This bar links a small tugger to the rack it tows. At the tugger a vertical pin, 19.9 mm, stands between two jaws 10.5 apart, centred 220 above the floor. The jaws end in a 22 mm radius about the pin, and their mounting plate is 32 ahead of it. The bar swings 90° to either side and pitches a little as the floor changes.

At the rack end it is joined for good to a horizontal steel tube, 22 outside, centred 298 behind the pin and 250 above the floor. The tube lets the bar pitch but not turn sideways.

A snatch pulls with 900 N at any swing angle. People will also step on the coupled bar, 800 N in mid-span. It gets scraped and wet. 200 a year.

Pull alone hardly matters: 900 N through the eye, where 29 x 8 mm remains, is 4 MPa. The side load and the foot size the bar.

With the bar swung right round, the snatch bends it sideways against the tube. 900 x 0.287 = 258 N m over 8 x 50² / 6 gives 77 MPa, so I want width: 50 mm. A foot in mid-span makes 800 x 298 / 4 = 60 N m over 533 mm³, or 112 MPa. S355 leaves a factor of three there, for a bar that will be abused.

Eight thick leaves 1.25 above and below in the jaws for pitching, and the eye is 21 for the same reason. Its end is rounded at R25, so it turns 7 clear of the mounting plate.

The bar stays level for 55, well past the jaws, and then rises 7° to the tube. It is laser-cut, bent once, and zinc-plated after welding, tube and all.

CAD program (build123d, mm):

```python
"""Drawbar. The origin lies on the pin's axis at the bar's underside, 216 above the floor; x runs forward to the tugger, z up."""

import math
from build123d import *

PIN_D = 20
DRAWBAR = (300, 50, 8)  # from the eye to the cross tube, wide, thick
DRAWBAR_KNEE, DRAWBAR_RISE, DRAWBAR_R = 55, 7, 20  # behind the low hitch it rises to the rack's pin, 250 above the floor
CROSS_TUBE = (22, 2.5, 120)  # across, wall, long: on the 16 mm pin between the rack's two lugs it pitches, but cannot fold sideways
CUT = Mode.SUBTRACT
UP = (0, 0, 1)


def sin(degrees):
    return math.sin(math.radians(degrees))


def cos(degrees):
    return math.cos(math.radians(degrees))


def rod(diameter, z0, z1, mode=Mode.ADD):
    with Locations((0, 0, (z0 + z1) / 2)):
        Cylinder(diameter / 2, abs(z1 - z0), mode=mode)


def folded(corners, thickness, radius):
    """The section of folded sheet: one face runs through the corners, and the metal lies to its left."""
    points = [Vector(*c) for c in corners]
    normals = [Vector(UP).cross(b - a).normalized() for a, b in zip(points, points[1:])]
    pairs = list(zip([normals[0], *normals], [*normals, normals[-1]]))
    others = [p + (a + b) * (thickness / (1 + a.dot(b))) for p, (a, b) in zip(points, pairs)]
    with BuildSketch() as section:
        Polygon(*[(p.X, p.Y) for p in points + others[::-1]], align=None)
        for near, far, (a, b) in list(zip(points, others, pairs))[1:-1]:
            inner, outer = (far, near) if a.cross(b).Z > 0 else (near, far)
            fillet(section.vertices().sort_by_distance(outer)[0], radius + thickness)
            fillet(section.vertices().sort_by_distance(inner)[0], radius)
    return section.sketch


length, width, thickness = DRAWBAR
run = length - DRAWBAR_KNEE - CROSS_TUBE[0] / 2
tail = (-DRAWBAR_KNEE - run * cos(DRAWBAR_RISE), run * sin(DRAWBAR_RISE))
with BuildPart() as bar:
    extrude(Plane.XZ * folded([tail, (-DRAWBAR_KNEE, 0), (0, 0)], thickness, DRAWBAR_R), width / 2, both=True)
    rod(width, 0, thickness)
    rod(PIN_D + 1, 0, thickness, CUT)  # play for the cart to pitch

result = bar.part
```
